This plate is the floor of a spraying drone's centre frame. Datum: craft centre, x sideways, nose toward -y.

- Four arm clamps stand on it along the diagonals, 102 to 134 mm out and 50 wide. Each has M3 screws 108 and 128 out, 21.5 either side, and a pressed 4 mm dowel at 118. Leg yokes hang below on the same screws.
- Power board posts, M3: (±46, 0), (0, 46), (0, -30).
- Lower cover screws, 2.9 mm: (±68, ±36), (±38, 100).
- Main socket's foot, M3: (-29.4, -85.3), (-20.0, -88.7).
- A 56 x 36 air filter below (0, 84) must breathe through.
- A compass lead passes at (103.5, 63), the pump board's feed near (10, -75).

At full thrust each clamp pulls outward with 1.4 kN. The shell leaves 118 mm each way from the centre, 141 along the diagonals. We need 4,000 a year.

The plate is a tie between four clamps, so it can be flat and thin. I cut it by laser from 2 mm aluminium 7075-T6. The screws have play in their holes, so if a clamp slips, its pressed dowel meets the 1.4 kN first. Alone, it presses its hole with 1,400 N / (4 x 2 mm²) = 175 MPa, about a third of this alloy's yield strength of 500 MPa.

The outline reaches 114 mm sideways, with its corners cut across the diagonals just beyond the clamps. At the front a tongue runs out to y = -106 to carry the socket's foot. Beside it the edge steps back to y = -66, which lets the pump board's feed pass down without a grommet.

Screw holes are 3.4 mm. The dowel holes are 3.96 mm for a press fit. A laser doesn't hold that, so they are drilled and reamed. A 56 x 42 window lies over the filter, and a 10 mm hole takes the compass lead. Outer corners have a 5 mm radius.

CAD program (build123d, mm):

```python
"""Bottom plate."""

import math
from build123d import *

Z = Vector(0, 0, 1)
DRAFT = 0.6
M3_CLEAR = 3.4
THROUGH_BOLTS, SADDLE_BOLTS = ([(r, v) for r in (108, 128)] for v in (-21.5, 21.5))  # one row on each side of the arm
CLAMP_BOLTS = THROUGH_BOLTS + SADDLE_BOLTS
DOWEL_R, DOWEL_HOLE = 118, 3.96
BOTTOM_T = 2
COVER_BOLTS = [(x, y) for x in (-68, 68) for y in (-36, 36)] + [(-38, 100), (38, 100)]
BOARD_POSTS = [(-46, 0), (46, 0), (0, 46), (0, -30)]
COMPASS_WAY = (103.5, 63)
FILTER_Y = 84
SOCKET_AT = (-47, -97, 490)
SOCKET_TURN = -20
FOOT_X = 17.5
FOOT_BACK = -17


def lean(depth, angle=DRAFT):
    return depth * math.tan(math.radians(angle))


def level(z):
    return Plane.XY.offset(z)


def box(u0, u1, v0, v1):
    return [(u0, v0), (u1, v0), (u1, v1), (u0, v1)]


def centred(w, h, u=0, v=0):
    return box(u - w / 2, u + w / 2, v - h / 2, v + h / 2)


def both_sides(half):
    """An outline from its half at u > 0."""
    return [*half, *[(-u, v) for u, v in reversed(half)]]


def outline(points, radius=0):
    area = sum(a[0] * b[1] - a[1] * b[0] for a, b in zip(points, [*points[1:], points[0]]))
    with BuildSketch() as sketch:
        Polygon(*(points if area > 0 else points[::-1]), align=None)
        if radius:
            fillet(sketch.vertices(), radius)
    return sketch.face()


def pad(plane, points, depth, radius=0, draft=0, both=False, mode=Mode.ADD):
    """Extrudes an outline with round corners; it narrows away from the plane by the draft."""
    face = plane * (outline(points, radius) if isinstance(points, list) else points)
    ways = (depth, -depth) if both else (depth,)
    halves = [extrude(face if way > 0 else -face, abs(way), taper=draft, mode=Mode.PRIVATE) for way in ways]
    add(halves[0] + halves[1] if both else halves[0], mode=mode)


def pocket(plane, points, depth, radius=0, draft=0, both=False):
    pad(plane, points, depth, radius, draft, both, Mode.SUBTRACT)


def turned(profile, at=(0, 0, 0), way=Z, corners=(), mode=Mode.ADD):
    """Revolves a profile of (radius, height); corners lists (index, radius) of those that are rounded."""
    face = outline(profile)
    for index, radius in corners:
        face = face.fillet_2d(radius, [face.vertices().sort_by_distance((*profile[index], 0))[0]])
    add(Plane(at, z_dir=way) * Solid.revolve(Plane.XZ * face, 360, Axis.Z), mode=mode)


def boss(at, way, d, length, draft=0, mode=Mode.ADD):
    turned([(0, 0), (d / 2, 0), (d / 2 - lean(length, draft), length), (0, length)], at, way, mode=mode)


def hole(at, way, d, depth, draft=0):
    boss(at, way, d, depth, draft, Mode.SUBTRACT)


def spot(place, x=0, y=0, z=0):
    return (place * Pos(x, y, z)).position


SOCKET = Pos(*SOCKET_AT) * Rot(0, 0, SOCKET_TURN) * Rot(90, 0, 0)
FOOT_BOLTS = [tuple(spot(SOCKET, FOOT_X + u, 0, FOOT_BACK))[:2] for u in (-5, 5)]


def on_diagonals(points):
    """Points given along and beside an inner arm, at all four arms."""
    return [tuple(Vector(*p).rotate(Axis.Z, 225 + 90 * k))[:2] for k in range(4) for p in points]


with BuildPart() as part:
    tongue = -6  # it carries the main socket
    pad(level(0), [(-67, -106), (tongue, -106), (tongue, -66), (36, -66), (50, -89), *both_sides([(76, -115), (114, -77), (114, 77), (77, 114)])], BOTTOM_T, 5)
    pocket(level(0), centred(30, 16, -28, -70), BOTTOM_T, 6)
    hole((*COMPASS_WAY, 0), Z, 10, BOTTOM_T)
    pocket(level(0), centred(56, 42, 0, FILTER_Y), BOTTOM_T, 6)
    pocket(level(0), box(-32, 32, -18, 32), BOTTOM_T, 12)
    for x, y in on_diagonals(CLAMP_BOLTS) + COVER_BOLTS + BOARD_POSTS + FOOT_BOLTS:
        hole((x, y, 0), Z, M3_CLEAR, BOTTOM_T)
    for x, y in on_diagonals([(DOWEL_R, 0)]):
        hole((x, y, 0), Z, DOWEL_HOLE, BOTTOM_T)

result = part.part
```
